- Centres a lathe turret's tool disc, ties its lock together and turns its encoder.
- Datum: the disc's rear face; distances run rearward in mm.
- Disc: 40 bore, ahead of the datum.
- Toothed ring: recess 71 wide, 12 deep, six M6 threads on a 55 circle in its floor; then 40 bore.
- Sliding lock rings, 40 bore, to 116. Roller carrier's bush, 40 bore, 130.5 to 170.5, turns on the shaft. Thrust washer, 40 bore, to 184.
- Disc springs between seats of 35.3 bore, chamfered 0.5, from 184; locknut M35 x 1.5 at 211.5. Unlocked, the front seat must stop after 0.5 mm forward.
- Lip seal for 30, 248 to 255. Bearing 20 x 42 x 12 from 266, with locknut M20 x 1. Encoder hub, 12 bore, 288 to 326.
- Pull: 25.5 kN locked, 19 kN unlocked. The cut's torque bypasses it.
- Oil up to the seal.
- Yearly need: 500.

This shaft is a tie rod first: locked, it carries 25.5 kN between the locknut and the toothed ring. It is turned from 42CrMo4 bar in one piece with its flange, and its seats are ground.

- The 70 mm flange bears on the floor of the ring's recess, so the six M6 screws carry none of the pull. At 11.5 mm thick it stays 0.5 mm clear of the disc.
- A 39.98 mm spigot enters the disc by 15 mm and centres it.
- Behind the flange the diameters only fall: 40, 35, 30, 20 and 12 mm. Every ring, spring and bearing slides on from the tail.
- The M35 thread's root, about 33.2 mm, sees 25,500 / 865 = 29 MPa.
- The step from 40 to 35 mm lies 183.5 mm behind the disc and stops the front spring seat after 0.5 mm. Its 157 mm² of contact takes 19 kN at 120 MPa.
- A 25° cone behind the 30 mm land leads the seal's lip on.

The model, in CadQuery:

```python
"""Main shaft. Z runs rearward from the spigot's front end, 15 ahead of the disc's rear face.
Names that end in _AT are distances behind the disc's front face, which is 60 ahead of its rear face."""

from math import radians, tan
import cadquery as cq

EDGE, LEAD_IN = 0.5, 25  # seals slide on over cones of 25 degrees
CLEAR = {4: 4.5, 5: 5.5, 6: 6.6, 8: 9}
COUNTERBORE = {5: (10, 5.5), 6: (11, 6.5), 8: (14, 8.5)}


def stepped(*steps):
    """The (r, z) line of steps (diameter, z at its end), with its ends and shoulders chamfered.
    A third number is the height of a seal's lead-in, where a shaft's step ends."""
    start, line = 0, []
    for k, (d, end, *lead) in enumerate(steps):
        first, last = (n in (-1, len(steps)) or d - steps[n][0] > 3 * EDGE for n in (k - 1, k + 1))
        r1, z1 = (lead[0], round(lead[0] / tan(radians(LEAD_IN)), 1)) if lead else (EDGE, EDGE)
        line += [(d / 2 - EDGE, start), (d / 2, start + EDGE)] if first else [(d / 2, start)]
        line += [(d / 2, end - z1), (d / 2 - r1, end)] if last else [(d / 2, end)]
        start = end
    return line


DISC_T = 60
SPIGOT_D = 40
CASE_AT = 308
CASE_T = 30
BACK_AT = CASE_AT + CASE_T
SHAFT_D = 40
COLLAR_T = 12
THRUST_AT = 231
THRUST_T = 13
SEAT_GAP = 0.5
NECK_D = 35
BEARING_T = 12
JOURNAL_D = 20.01
TAIL_D = 30
END_PLAY = 0.5  # of the tail bearing along its seat, half of it on either side
TAIL_AT = BACK_AT - BEARING_T - END_PLAY / 2
SHAFT_AT, COLLAR_Z = DISC_T - 15, 15.5
SHOULDER_Z = THRUST_AT + THRUST_T - SEAT_GAP - SHAFT_AT
SHAFT_OUT = stepped((SPIGOT_D - 0.02, COLLAR_Z), (70, 15 + COLLAR_T), (SHAFT_D - 0.04, SHOULDER_Z), (NECK_D, 238),
                    (TAIL_D, TAIL_AT - SHAFT_AT, 2.5), (JOURNAL_D, 291), (20, 301), (11.98, 341))

# The collar's underside, looking toward -Z
COLLAR_FACE = cq.Plane(origin=(0, 0, COLLAR_Z), xDir=(1, 0, 0), normal=(0, 0, -1))

result = (
    cq.Workplane("XZ")
    .polyline([(0, 0), *SHAFT_OUT, (0, SHAFT_OUT[-1][1])])
    .close()
    .revolve(360, (0, 0, 0), (0, 1, 0))
    .copyWorkplane(cq.Workplane(COLLAR_FACE))
    .polarArray(27.5, 30, 360, 6)
    .cboreHole(CLEAR[6], *COUNTERBORE[6], COLLAR_T)
)
```
